- Job: guide a small energy chain under a robot's floor as a wheel steers ±95°, shield it from the tyre, and close the upper corner of the battery tray, which is cut away for the chain.
- The chain lies on its side, 16 wide and 18 high. Its fixed run follows a straight line; its U rolls out along that line for about 125 mm and pushes away from the steering axis.
- Datum: the fixed end's pivot on that line, and the underside of the floor, a 4 mm steel plate.
- The end bracket sits 24 below the floor. Two M3 screws, at -8 and +12 along the line, 15 toward the steering axis.
- The steering axis is 217 from the line; keep 125 clear round it.
- On the other side, battery parts start 12 from the line, but the battery tray's side wall crosses it at 60°, at +161 along the line.
- The tyre's top is 57 below the floor.
- Mud, water, stones.
- 48 a year, half for right-hand chains and half for left-hand ones.

The chain needs a floor under it and a wall on the side it pushes toward. One bend gives both, in 2 mm S235 that can be welded to a steel floor plate.

- The wall's inner face is 9 mm from the chain's line, 1 mm off the chain. Its outer face is at 11, inside the 12 allowed.
- The wall is 24 high, so its top edge meets the floor while the tray lies at the bracket's height. Two stitch welds at its ends hold the tray.
- It is 190 long, which covers the rolling run and the bracket.
- Its ends are cut at 60°, so that one runs along the battery tray's side wall, 2 mm off. The part's own wall closes the battery tray's corner but for gaps of 2 to 4 mm.
- The tray's free edge stays 138 from the steering axis.
- Its underside is 31 mm above the tyre.
- The bracket's two 3.4 mm holes are repeated, mirrored, at the other end. One part then serves both hands.

It is tumbled, then powder coated together with the frame.

The model, in OpenSCAD:

```openscad
/* Loop tray. Hangs under the floor on two stitch welds, at the ends of its wall. It guides a steering chain, shields it from the tyre, and closes the battery tray's corner.
x = 0 is its middle, 67 from the chain's pivot; y = 0 is the chain's line, with the wall toward +y, away from the steering axis; z = 0 is the tray's upper face, 24 below the floor. */

$fn = 96;
eps = 0.01;

SKIN = 2;
SKIN_RADIUS = 3;
FLOOR_BOTTOM = 347;
LEG_TOP = 323;
STEERING_CHAIN_T = 16;  // lies on its side
CHAIN_BRACKET_HOLES = [-8, 12];  // from its pivot, along the chain
CHAIN_BRACKET_OFFSET = 15;
LOOP_ANGLE = 60;
LOOP_END = -38;
LOOP_TRAY_L = 190;
LOOP_TRAY_W = 90;
LOOP_TRAY_MIDDLE = 29;
LOOP_TRAY_PLAY = 1;
CORNER_RADIUS = 10;
CLEAR_3 = 3.4;

t = SKIN;
r = SKIN_RADIUS;
half = LOOP_TRAY_L / 2;
edge = STEERING_CHAIN_T / 2 + LOOP_TRAY_PLAY - r;  // where the bend starts
width = LOOP_TRAY_W - t - r;
height = FLOOR_BOTTOM - LEG_TOP;

function arc(centre, radius, from, to, steps = 24) =
    [for (i = [0:steps]) let (a = from + (to - from) * i / steps)
        centre + radius * [cos(a), sin(a)]];

// The bent sheet, seen along x: floor, bend and wall.
module section() {
    polygon(concat(
        [[edge - width - eps, -t]],
        arc([edge, r], r + t, -90, 0),
        [[edge + r + t, height], [edge + r, height]],
        arc([edge, r], r, 0, -90),
        [[edge - width - eps, 0]]
    ));
}

// The tray from above, with its two free corners rounded.
module outline() {
    corner = half - width / tan(LOOP_ANGLE);
    hull() {
        for (s = [-1, 1])
            translate([s * (corner - CORNER_RADIUS * tan(LOOP_ANGLE / 2)), edge - width + CORNER_RADIUS])
                circle(CORNER_RADIUS);
        polygon([
            [0, edge - width],
            [half, edge],
            [half, edge + r + t + eps],
            [-half, edge + r + t + eps],
            [-half, edge]
        ]);
    }
}

difference() {
    intersection() {
        translate([-half - eps, 0, 0])
            rotate([90, 0, 90])
                linear_extrude(LOOP_TRAY_L + 2 * eps)
                    section();
        translate([0, 0, -t - eps])
            linear_extrude(height + t + 2 * eps)
                outline();
    }
    for (s = [-1, 1], u = CHAIN_BRACKET_HOLES)  // for either hand
        translate([s * (LOOP_END - LOOP_TRAY_MIDDLE + u), -CHAIN_BRACKET_OFFSET, -t - eps])
            cylinder(d = CLEAR_3, h = t + 2 * eps);
}
```
